Each rotor pod of a small quadcopter needs a cap that finishes its top and lets cooling air down to the motor. With the pod's flat deck as z = 0 and the rotor axis as centre, the deck is 22.4 mm across. A bearing tower, 7.2 mm in diameter, rises from it to z = 3.8. Five 3.4 mm air holes lie 6.9 mm from the axis, 72° apart, the first at 0°. Two 1.5 mm holes for fixing from below lie 5.4 mm out, at 108° and 252°. The turning hub has a 6.6 mm neck that comes down to z = 4.6, and its wider bar stays above z = 5.9, but for two screw heads 7 mm out that reach down to z = 4.7. The motor loses about 5 W at full throttle. With four pods to a craft, that makes 400,000 a year.

Air has to get in while the hub turns close above, so the cap is a shallow ABS dome, 4.3 mm high, which leaves 1.6 mm under the hub's bar and about 1 mm under its screw heads. Five tapered vents stand right over the deck's holes. Together they open about 23 mm².

A sleeve with 0.2 mm of play fits round the bearing tower and centres the cap. The opening it leaves, 7.4 mm, also clears the hub's neck.

Two 2.9 mm bosses rest on the deck and take 1.2 mm screws from below, so no heads show. The dome's rim ends 0.15 mm above the deck: the bosses set the height, and the rim can't rock the cap. The vents go straight through along the mould's pull, where core and cavity meet, so the mould has no slides.

The model, in CadQuery:

```python
"""Pod cap. The pod's deck, z = 0 in the brief, lies at z = 14 here; the rotor's axis is z."""

import math
import cadquery as cq

SMALL_PILOT_D = 0.95
SMALL_BOSS_D = 2.9
SLIP = 0.2                      # play of moulded pivots and spigots, on the diameter
POD_R, POD_TOP, CAP_SEAM, CAP_TOP = 11.4, 14, 0.15, 18.3
CAP_VENTS = 5
VENT_R = 6.9
CAP_SCREW_R, CAP_SCREW_ANGLES = 5.4, (108, 252)             # between the vents
TOWER_D = 7.2


def lean(degrees):
    return math.tan(math.radians(degrees))


def polar(radius, degrees):
    return radius * math.cos(math.radians(degrees)), radius * math.sin(math.radians(degrees))


def turned(profile, x=0, y=0):
    """A profile (radius, z) turned about an upright axis."""
    return (
        cq.Workplane("XZ")
        .polyline(profile)
        .close()
        .revolve(360, (0, 0, 0), (0, 1, 0))
        .translate((x, y, 0))
    )


def small_boss(x, y, tip, root, deep):
    """A screw boss with its cored pilot hole and lead-in."""
    outside, pilot = SMALL_BOSS_D, SMALL_PILOT_D
    return turned([(pilot / 2 + 0.2, tip), (outside / 2, tip), (outside / 2 + (root - tip) * lean(0.7), root), (0, root),
                   (0, tip + deep), (pilot / 2 - 0.03, tip + deep), (pilot / 2 + 0.03, tip + 0.25)], x, y)


def cap_skin():
    rim, crown = (POD_R - 0.25, POD_TOP + CAP_SEAM + 0.55), (4.6, CAP_TOP)
    skin = (
        cq.Workplane("XZ")
        .moveTo(*rim)
        .threePointArc((7.9, CAP_TOP - 1.4), crown)
        .lineTo(0, CAP_TOP)
        .lineTo(0, POD_TOP - 1)
        .lineTo(POD_R - 0.2, POD_TOP - 1)
        .close()
        .revolve(360, (0, 0, 0), (0, 1, 0))
    )
    vent = (
        cq.Workplane("XY", origin=(VENT_R, 0, POD_TOP + 0.5))
        .polyline([(-1.2, -0.7), (1.2, -1.25), (1.2, 1.25), (-1.2, 0.7)])
        .close()
        .extrude(5)
        .edges("|Z")
        .fillet(0.3)
    )
    for i in range(CAP_VENTS):
        skin = skin.cut(vent.rotate((0, 0, 0), (0, 0, 1), i * 360 / CAP_VENTS))
    return skin


def cap_room():
    # A sleeve centres the cap on the tower, and two bosses stand on the deck
    r, rim = (TOWER_D + SLIP) / 2, POD_TOP + CAP_SEAM
    room = turned([(0, 30), (r, 30), (r, POD_TOP + 0.9), (r + 0.2, POD_TOP + 0.4), (r + 1.1, POD_TOP + 0.4), (r + 1.2, CAP_TOP - 1.1),
                   (7.4, CAP_TOP - 2.25), (POD_R - 1.45, rim + 0.2), (POD_R - 1.35, rim), (60, rim), (60, -30), (0, -30)])
    for angle in CAP_SCREW_ANGLES:
        x, y = polar(CAP_SCREW_R, angle)
        room = room.cut(small_boss(x, y, POD_TOP, CAP_TOP - 0.8, 3))
    return room


result = cap_skin().cut(cap_room())
```
